- Forms the top and the bottom of a small I-shaped beam, 400 mm long. The top one is also the rail for a sliding carriage.
- Datum: middle of the beam's motor end, y along the beam.
- Web: 12 mm thick, on the centreline, with tabs 10 long centred at y = 15, 35 and so on to 395. They rise 5.5 mm.
- Carriage: its side faces stand 20.3 mm either side of the centreline, and its upper and lower faces are 6.6 mm apart. Tape 0.2 mm thick is folded round the rail's edges. Play wanted: 0.1 mm a side and 0.2 in height. The sides are set with a feeler, the height with shims in the carriage, from none to 0.5 mm thick and 0.2 as given here.
- M4 screws come up through the bottom one on the centreline, at y = 45 to 365 in steps of 40.
- Loads at the ends of the 50 mm carriage when a hand pushes it against its stops: up to 50 N sideways, 24 N up or down on each edge.
- Dry rooms. 40 a year, both places to take the same piece.

The carriage's channel leaves 40 mm of width and 6 mm of thickness once tape and play are taken off. That is a stock plywood sheet, and laser cutting makes 40 a year without tooling. The sheet's thickness can be off by more than the 0.2 mm of play. At that play the shims alone suit a rail of 5.8 to 6.3 mm, and a stock sheet can be thinner. So the carriage's spacers, which are 6 mm plywood too and set the height of its channel, must be cut from the same sheet as the rail; the shims then take up the difference that is left.

Twenty mortises, 10.2 x 12.2 mm, take the web's tabs with 0.2 mm for glue. The last is centred 5 mm from the end, so it is left open there. Beside the mortises, 13.9 mm of unbroken sheet runs the full length on each side and carries the carriage.

A 5 mm hole sits midway between mortises, at 20 mm pitch, with one more before the first. Every second one from y = 45 serves an M4 base screw with room to spare. Each hole leaves 2.4 mm to the mortises next to it.

An edge load of 24 N acts 14 mm from the web. Spread over 20 mm of length, it gives 336/120 = 2.8 MPa, so the sheet needs no rib.

The part in CadQuery (millimetres):

```python
"""Flange. Top and bottom of the beam; the last mortise is open at the end away from the motor.

The beam's length, y in the brief, runs along X here, from the motor end at X = 0.
"""

import cadquery as cq

PLY = 6
WEB_PLY = 12
BEAM_LENGTH = 400
FLANGE_WIDTH = 40
PITCH = 20
TAB = 10
TAB_PLAY = 0.2
GRID_HOLE = 5
BAYS = BEAM_LENGTH // PITCH
TABS_Y = [(k + 1) * PITCH - TAB / 2 for k in range(BAYS)]
HOLES_Y = [y - PITCH / 2 for y in TABS_Y]

flange = (
    cq.Workplane("XY")
    .box(BEAM_LENGTH, FLANGE_WIDTH, PLY, centered=(False, True, False))
    .pushPoints([(y, 0) for y in TABS_Y])
    .rect(TAB + TAB_PLAY, WEB_PLY + TAB_PLAY)
    .cutBlind(PLY)
    .pushPoints([(y, 0) for y in HOLES_Y])
    .circle(GRID_HOLE / 2)
    .cutBlind(PLY)
)

result = flange
```
